An air pump's connecting rod is driven by a crank made of two identical pieces, pushed onto the motor's shaft from either side of the rod. This is one of them. Lengths are along the shaft from the rod's centre plane.
- Shaft: 1.5 mm, with a flat 0.5 mm from its axis. The flat runs from -2.65 to the shaft's end at +2.65.
- Rod: eye 3.2 mm wide with a 5 mm bore, greased. It must turn freely and not walk off sideways.
- Stroke: 1.6 mm.
- Load: 3.3 N along the rod, from 20 kPa on a 14.5 mm diaphragm; 5000 rpm, three hours a day.
- Room: a housing rib at +3.65. On the motor's side, screw heads begin at -2.9, 3.9 mm from the shaft's axis.
- Number needed: 60,000 a year.

A one-piece crank with a cheek at both ends could not enter the rod's eye, so the crank is split at the eye's centre plane. The flat lies opposite the throw, which lets the same piece face either way with both throws in line.

Each half is moulded in acetal, which runs well in a greased eye. Its 4.9 mm journal sits 0.8 mm off the shaft's axis for the 1.6 mm stroke, with 0.1 mm of play in the bore. The journal is 1.75 mm long. Two make 3.5 mm, which leaves the eye 0.15 mm on each side.

A 5.9 mm cheek, 0.9 mm thick, overlaps the bore and keeps the rod in place. At its furthest it reaches 3.75 mm from the shaft's axis, inside the screw heads.

The hole is 0.02 mm tight all round and on the flat, so the piece presses on and the flat carries the torque. The flat is also on the thin side of the journal, where it leaves about 1.1 mm of wall.

CAD program (OpenSCAD, mm):

```openscad
// Eccentric. Two of these face each other on the shaft's flat, and keep the rod's greased eye between their cheeks

$fn = 96;

THROW = 0.8;
JOURNAL_D = 4.9;
CHEEK_D = 5.9;
CHEEK_T = 0.9;
SHAFT_D = 1.5;
SHAFT_FLAT = 0.5;
ROD_W = 3.2;
SHAFT_END = ROD_W / 2 + 0.15 + CHEEK_T;

cheek = SHAFT_END - CHEEK_T;
end = SHAFT_END;
grip = 0.02;
eps = 0.01;

// Revolves (diameter, height) points about the z axis.
module turned(profile) {
    rotate_extrude()
        polygon([for (p = profile) [p[0] / 2, p[1]]]);
}

// The shaft's section, with its flat towards +y.
module shaft_section() {
    intersection() {
        circle(SHAFT_D / 2 - grip);
        translate([-SHAFT_D, SHAFT_FLAT - grip - 2 * SHAFT_D])
            square(2 * SHAFT_D);
    }
}

difference() {
    translate([0, -THROW, 0])
        turned([[0, 0], [JOURNAL_D - 0.2, 0], [JOURNAL_D, 0.2], [JOURNAL_D, cheek],
                [CHEEK_D, cheek], [CHEEK_D, end], [0, end]]);

    translate([0, 0, -eps])
        linear_extrude(end + 2 * eps)
            shaft_section();

    for (mouth = [[0, 0], [end, 180]])
        translate([0, 0, mouth[0]])
            rotate([mouth[1], 0, 0])
                turned([[0, -eps], [SHAFT_D + 0.2, -eps], [SHAFT_D + 0.2, 0], [0, 0.7]]);
}
```
